On a crawler's belt tensioner, the idler wheel turns on a fixed axle between two fork plates. One piece on each side fills the gap between wheel and plate, and gives the wheel's outer seal a face to wipe.

- Datum: the fork plate's inner face. The wheel's bush ends 25.5 mm from it, and wants about 0.5 mm of end play.
- The axle is ground stainless steel, 29.92 mm in diameter. An O-ring of 2 mm cord sits in a groove in it, 8 mm from the datum, and must seal against this piece.
- A rubber V-ring on the wheel presses its lip, 56 mm across, toward the plate. It needs a smooth face that stands still.
- The piece takes the wheel's side thrust.
- Wet sand and sea water all round.
- Sixteen a year.

Three jobs set the shape: hold the distance, seal on the axle, and offer a face to the V-ring. One turned piece does all three.

It is 25 mm long, which leaves the 0.5 mm of play. The 30 mm bore slides over the axle, and 1 mm chamfers at both ends let it pass the O-ring without cutting it. The body is 40 mm in diameter. At the wheel's end it widens to a flange 60 mm across and 3 mm thick, so the 56 mm lip runs wholly on metal, inside the edge's 0.5 mm chamfer.

I use 316 stainless. A lip that wipes sand would soon wear through paint or anodising, and a corroded face would wear the lip. The bore and most of the outside are turned from bar before parting off; the V-ring's face is finished last, for a clean surface. Passivation completes it.

The part in build123d (millimetres):

```python
"""Idler spacer."""

from math import dist, radians, tan
from build123d import *

AXLE_D, BUSH_SEAT, FLANGE_SINK = 30, 36, 5
ROLLER_BUSH = (AXLE_D, BUSH_SEAT, 30, 46, 11.5)
IDLER_HUB = 42
THRUST_WASHER = (60, 2)
FORK_IN = 74
SPACER_L = FORK_IN - IDLER_HUB + FLANGE_SINK - ROLLER_BUSH[4] - 0.5
IDLER_SPACER = [(AXLE_D / 2, 0, 1), (20, 0, 0.5), (20, SPACER_L - 3), (THRUST_WASHER[0] / 2, SPACER_L - 3, 0.5), (THRUST_WASHER[0] / 2, SPACER_L, 0.5), (AXLE_D / 2, SPACER_L, 1)]


def corners(profile):
    """A turned outline (r, z), with the chamfer that a third number gives a corner."""
    points = []
    for k, (r, z, *edge) in enumerate(profile):
        for other in (profile[k - 1], profile[(k + 1) % len(profile)]) if edge else ():
            share = edge[0] / dist((r, z), other[:2])
            points.append((r + (other[0] - r) * share, z + (other[1] - z) * share))
        points += [] if edge else [(r, z)]
    return points


def half_section(profile):
    return Face(Wire.make_polygon([(r, 0, z) for r, z in corners(profile)]))


def hole_depth(hole):
    """How far the drill's full diameter goes: a blind thread needs three pitches more."""
    return hole.depth + 3 * hole.pitch * hole.blind


def drill(holes, mode=Mode.SUBTRACT):
    tools = []
    for h in holes:
        core, deep = (h.d - h.pitch) / 2, hole_depth(h)
        side = [(h.d / 2, 0), (h.d / 2, h.depth)] + [(core, h.depth), (core, deep)] * bool(h.pitch and h.blind)
        tool = Solid.revolve(half_section([(0, 0), *side, (0, deep + core * tan(radians(31)) * h.blind)]), 360, Axis.Z)
        tools.append(tool.moved(Plane(Vector(h.at), z_dir=h.along).location))
    if tools:
        add(tools, mode=mode)


profile = IDLER_SPACER
holes = ()

with BuildPart() as part:
    revolve(half_section(profile), Axis.Z)
    drill(holes)

result = part.part
```
